Base plate of an indoor delivery robot. Origin under the drive axle's middle; points are x/y, y rearward, mm. Underside 75 above the floor. The skin leaves R278.8, x ±248.8, y 271.

M6 from below: cheeks ±83/−174, ±83/−59; posts ±83/57, ±100/240; stops ±108/−62. Skin, M6, loose: ±238/±85, ±227/142, 0/260.

Casters at ±150/±200: M5, 26 radial by 52, trail 28, up to 320 N each.

M4 on top: driver ±70/−110±30; battery cover ±100/150±50; battery bar ±50/232.5; mudguards ±155/±108; clips ±27/−10. M4 below: sensors ±196.5/123, ±233.5/123; scanner hatch ±36/−227±38, passing a 50 square scanner at y −240. Lead bushes, 12.7 holes: ±197/70.

Passing through, swinging 10 up and 10 down about a pivot at y −170, 115 high: tyres 173 x 45 at x ±155, axle 86.5 high; brakes Ø90 to x 201; arm ends x 93–123, y ±24; leads inward to x 63. No gap may pass a 12.5 ball. Cooling air enters. 200 yearly.

The plate takes caster loads between its supports. A caster sits 72 from the nearest cheek screw and its wheel trails by 28, so 320 N on a lever of up to 100 gives 32 N m. Over a strip 100 wide and 4 thick that is 120 MPa, well inside S355.

Everything else is holes, so it is laser cut flat, drilled, tapped and powder coated. The outline is R278 with flats at ±248 and a rear edge at y 270.2, which leaves the skin just under 1 all round.

Each wheel opening follows what moves in it: 56 x 190 for the tyre, with wider steps for arm end and brake and a 12 slot for the leads. At rest height the tyre has 5.5 at its sides and 8.8 at its ends, and the brake 8.5 fore and aft, so a 12.5 ball stays out. The gaps are widest with the wheel fully up, and they set the steps' lengths: 106 fore and aft for the brake and 63 for the arm end. Steps of 108 and 68 would pass a 13 ball ahead of the brake and a 14 ball at the arm end's front corner. The brake's middle is then 17.6 above the plate's top and 54.4 behind the step's front edge, which leaves √(54.4² + 17.6²) − 45 = 12.2. At the arm end's front corner a ball is held between the opening's corner at 127/−31.5, the motor's cover at x 132 and the arm end's own corner, rounded by 3 about 120/−18.6. A ball that touches all three has its middle at 125.9/−25.5, 6.1 from each, so it measures 12.2. Through the whole swing brake and arm end keep over 4 from the plate.

M4 threads are cut in the 4 thickness. The casters and the scanner's hatch hang on clinch studs, so their nuts are worked from below. Skin holes are 7.5 wide for the welded skin's scatter. Twelve slots of 35 x 5 let air in.

CAD program (CadQuery, mm):

```python
"""Bottom plate; z = 0 is its underside, 75 above the floor."""

import math
import cadquery as cq

SHELL_T = 1.2  # skin
CLEAR = {3: 3.4, 4: 4.5, 5: 5.5, 6: 6.6}  # ISO 273 clearance holes
LOOSE = {3: 4, 4: 5, 6: 7.5}  # holes that face a welded part take up its scatter
WASHER = {3: (7, 3.2, 0.5), 4: (9, 4.3, 0.8), 16: (30, 17, 3)}  # ISO 7089
BASE_R = 280
BASE_HALF = 250
REAR_Y, REAR_T = 273, 2  # the skin's rear flat, and its thickness there
REAR_LUG_ANGLE = 58
SKIRT_Z = 75
LUG_X, LUG_Y = 238, 85  # the skin's side screws
LUG_W = 30
SHELL_R, SHELL_HALF = BASE_R - SHELL_T, BASE_HALF - SHELL_T  # inside
LUG_REACH = SHELL_HALF - LUG_X  # from a lug's screw to its welded edge
REAR_LUG_R = math.sqrt(SHELL_R**2 - (LUG_W / 2) ** 2) - LUG_REACH
PLATE_T, PLATE_INSET = 4, 2
PLATE_TOP = SKIRT_Z + PLATE_T
POSTS = [(-100, 240), (100, 240)]  # the battery passes between them
AIR_AT, AIR_ROWS = (150, 140), (2, 2, 2)  # air slots in the bottom plate
WELL_W, WELL_L, WELL_R = 56, 190, 12
CARRIER_WELL, BRAKE_WELL, LEAD_WELL = (70, 63), (52, 106), (96, 12)  # for boss, brake and motor leads, from the wheel's middle; a 12.5 ball stays out even with the wheel up
LEAD_WELL_Y = -2  # the leads swing forward as the wheel drops
CHEEK_X = 83
CHEEK_T = 12
SOLE_SCREWS = (-174, -59)
CASTER_X = 150
CASTER_Y = 200
CASTER_PITCH = (26, 52)
TRACK = 310  # between the tyres' middles
PIVOT_Y = -170
PIVOT_Z = 115
SWING = (-3.4, 3.4)  # degrees, + lifts the drive wheel: 10 each way, for a 10 mm step and the foot of a 5 degree ramp
BUSH_WALL = 1
CARRIER_T = 30
CARRIER_H = 18
BELLY_Z = PIVOT_Z - CARRIER_H / 2
SPRING_Y = 57
BUFFER_D = 20
BUFFER_L = 20
GUARD_PITCH = 216
CARRIER_X = CHEEK_X + CHEEK_T / 2 + WASHER[16][2] + BUSH_WALL + CARRIER_T / 2
DRIVER_AT = (0, -110)
DRIVER_PITCH = (140, 60)
BATTERY = (170, 140, 75)
BATTERY_Y = 150
PAD_T = 4
BAR_PITCH = 100
BAR_SCREW = 8.5
COVER_PITCH = (200, 100)
BAR_Y = BATTERY_Y + BATTERY[1] / 2 + PAD_T
TRAP_Y = -227
TRAP_PITCH = (72, 76)
TRAP_OPENING = (56, 80)
CLIFF_PITCH = 37
FRONT_CLIFF_AT = (185, -150)
REAR_CLIFF_AT = (215, 108)
STAND_SCREW = 15
SMALL_GROMMET_HOLE = 12.7
SMALL_GROMMET_AT = (197, 70)
CLIP_REACH = 12
MOTOR_CLIP = (15, -10)
VENT = (35, 5)
VENT_PITCH = (47, 13)


def four(pitch, at=(0, 0)):
    return [(at[0] + i * pitch[0] / 2, at[1] + j * pitch[1] / 2) for j in (-1, 1) for i in (-1, 1)]


def vents(rows, at=(0, 0)):
    """Middles of slots, so many in each row."""
    return [(at[0] + (i - (n - 1) / 2) * VENT_PITCH[0], at[1] + (j - (len(rows) - 1) / 2) * VENT_PITCH[1]) for j, n in enumerate(rows) for i in range(n)]


def both(x, *ys):
    """Places on the left, then the same on the right."""
    return [(side * x, y) for side in (1, -1) for y in ys]


def buffer_y(face_z, swing):
    """A buffer stands where its edge meets that underside of the carrier at that end of the swing."""
    edge = ((PLATE_TOP + BUFFER_L - PIVOT_Z) * math.cos(math.radians(swing)) - (face_z - PIVOT_Z)) / math.sin(math.radians(swing))
    return PIVOT_Y + edge - math.copysign(BUFFER_D / 2, edge)


LUGS = four((2 * LUG_X, 2 * LUG_Y))
REAR_LUGS = [(s * REAR_LUG_R * math.sin(math.radians(REAR_LUG_ANGLE)), REAR_LUG_R * math.cos(math.radians(REAR_LUG_ANGLE))) for s in (1, -1)] + [(0, REAR_Y - REAR_T - LUG_REACH)]
BUFFERS = both(CARRIER_X, buffer_y(BELLY_Z, SWING[0]))
SOLE_HOLES = both(CHEEK_X, *SOLE_SCREWS)
SHELF_POSTS = both(CHEEK_X, SPRING_Y)
CASTERS = both(CASTER_X, -CASTER_Y) + both(CASTER_X, CASTER_Y)
CASTER_PLATES = [cq.Location((x, y, 0), (0, 0, 1), math.degrees(math.atan2(y, x))) for x, y in CASTERS]
CASTER_HOLES = [(plate * cq.Location((*p, 0))).toTuple()[0][:2] for plate in CASTER_PLATES for p in four(CASTER_PITCH)]
DRIVER_HOLES, COVER_HOLES = four(DRIVER_PITCH, DRIVER_AT), four(COVER_PITCH, (0, BATTERY_Y))
BAR_HOLES, GUARD_HOLES = both(BAR_PITCH / 2, BAR_Y + BAR_SCREW), four((TRACK, GUARD_PITCH))
TRAP_HOLES = four(TRAP_PITCH, (0, TRAP_Y))
FRONT_CLIFF_HOLES, REAR_CLIFF_HOLES = ([(x + dx, y + dy) for x, y in both(*at) for dx, dy in both(CLIFF_PITCH / 2, STAND_SCREW)] for at in (FRONT_CLIFF_AT, REAR_CLIFF_AT))
MOTOR_CLIPS = both(MOTOR_CLIP[0] + CLIP_REACH, MOTOR_CLIP[1])
PLATE_THREADS = DRIVER_HOLES + COVER_HOLES + BAR_HOLES + GUARD_HOLES + MOTOR_CLIPS + REAR_CLIFF_HOLES


def opening(width, length, radius, x, y):
    """A block with rounded corners, as thick as the plate."""
    return cq.Workplane("XY", origin=(x, y, 0)).rect(width, length).extrude(PLATE_T).edges("|Z").fillet(radius)


# a circle cut by flats at its sides and rear
rear = REAR_Y - REAR_T + SHELL_T - PLATE_INSET
flats = cq.Workplane("XY", origin=(0, -BASE_R, 0)).box(2 * (BASE_HALF - PLATE_INSET), rear + BASE_R, PLATE_T, centered=(True, False, False))
outline = cq.Workplane("XY").circle(BASE_R - PLATE_INSET).extrude(PLATE_T).intersect(flats)

cut_out = (  # of the left side
    opening(WELL_W, WELL_L, WELL_R, TRACK / 2, 0)
    .union(opening(*CARRIER_WELL, WELL_R, TRACK / 2 - CARRIER_WELL[0] / 2, 0))
    .union(opening(*BRAKE_WELL, WELL_R, TRACK / 2 + BRAKE_WELL[0] / 2, 0))
    .union(cq.Workplane("XY").center(TRACK / 2 - LEAD_WELL[0] / 2, LEAD_WELL_Y).slot2D(*LEAD_WELL).extrude(PLATE_T))
)

plate = (
    outline.cut(cut_out)
    .cut(cut_out.mirror("YZ"))
    .cut(opening(*TRAP_OPENING, 4, 0, TRAP_Y))
)
plate = plate.pushPoints([p for at in both(*AIR_AT) for p in vents(AIR_ROWS, at)]).slot2D(*VENT).cutBlind(PLATE_T)

for points, d in (
    (POSTS + SHELF_POSTS + SOLE_HOLES + BUFFERS, CLEAR[6]),
    (LUGS + REAR_LUGS, LOOSE[6]),
    (both(*SMALL_GROMMET_AT), SMALL_GROMMET_HOLE),
    (CASTER_HOLES, 5),  # clinch studs
    (TRAP_HOLES, 4),
    (PLATE_THREADS, 4),  # tapped
):
    plate = plate.pushPoints(points).circle(d / 2).cutBlind(PLATE_T)

result = plate
```
